Four compression springs in a contactor each need an end seat that centres them on an M5 stud. One part should serve all four places.

Three springs press the main contacts. They are 12 mm outside, of 1.6 mm wire, and push with up to 81 N. Their other ends rest on copper fingers that rock a few degrees, so the springs tend to wander sideways. The fourth returns the shaft; it is 12 mm outside, of 1.3 mm wire, and pushes with 29 N at rest.

In each place the seat is backed by an M5 nut, 8 mm across flats, which is turned to set the spring's force. The coils must not rub on the stud at this end.

Expect dusty indoor air at 40 °C and 2.5 million strokes. With four in each contactor, we use 8,000 a year.

A plain washer would let the springs slide sideways, so each seat is a shallow cup round the end coils. At 8,000 a year it is worth upsetting it from C10C wire, extruding the cup and piercing the floor. The shape has no undercut, and it is zinc plated.

The cup is 12.5 mm inside, 0.25 mm clear of the spring all round. It is 3.5 mm deep, which holds two turns of the thicker wire.

The hole is 5.5 mm for the M5 stud. Even with both clearances taken up, the spring shifts only 0.5 mm, while its coils start 1.9 mm from the stud.

The nut supports the middle of the floor and the spring loads it just outside. At 1.5 mm thick, the floor sees 81 N / (π x 8 x 1.5 mm) = 2 MPa in shear. Outside, the cup is 15 mm across and 5 high, with a 1 mm radius round its base.

The part in build123d (millimetres):

```python
"""Spring cup."""

from math import radians, sin, tan
from build123d import *

CLEAR = {3: 3.4, 4: 4.5, 5: 5.5, 6: 6.6, 8: 9, 10: 11}  # clearance holes
CUP_D, CUP_BORE, CUP_H, CUP_FLOOR = 15, 12.5, 5, 1.5
CUP_PROFILE = [(CLEAR[5] / 2, 0), (CUP_D / 2, 0, 1), (CUP_D / 2, CUP_H), (CUP_BORE / 2, CUP_H), (CUP_BORE / 2, CUP_FLOOR), (CLEAR[5] / 2, CUP_FLOOR)]


def outline(corners):
    """A face from its corners (a, b) or (a, b, radius)."""
    points, arcs, edges = [Vector(*c[:2]) for c in corners], [], []
    for corner, before, p, after in zip(corners, points[-1:] + points, points, points[1:] + points):
        back, on, r = (before - p).normalized(), (after - p).normalized(), sum(corner[2:])
        half = radians(back.get_angle(on)) / 2
        arcs.append((p + back * (r / tan(half)), p + (back + on).normalized() * (r / sin(half) - r), p + on * (r / tan(half))))
    for (_, _, last), (start, middle, end) in zip(arcs[-1:] + arcs, arcs):
        if (start - last).length > 1e-6:
            edges.append(Edge.make_line(last, start))
        if (end - start).length > 1e-6:
            edges.append(Edge.make_three_point_arc(start, middle, end))
    face = Face(Wire(edges))
    return face if face.normal_at().Z > 0 else -face


corners = CUP_PROFILE

with BuildPart() as part:
    revolve(Plane.XZ * outline(corners), Axis.Z)

result = part.part
```
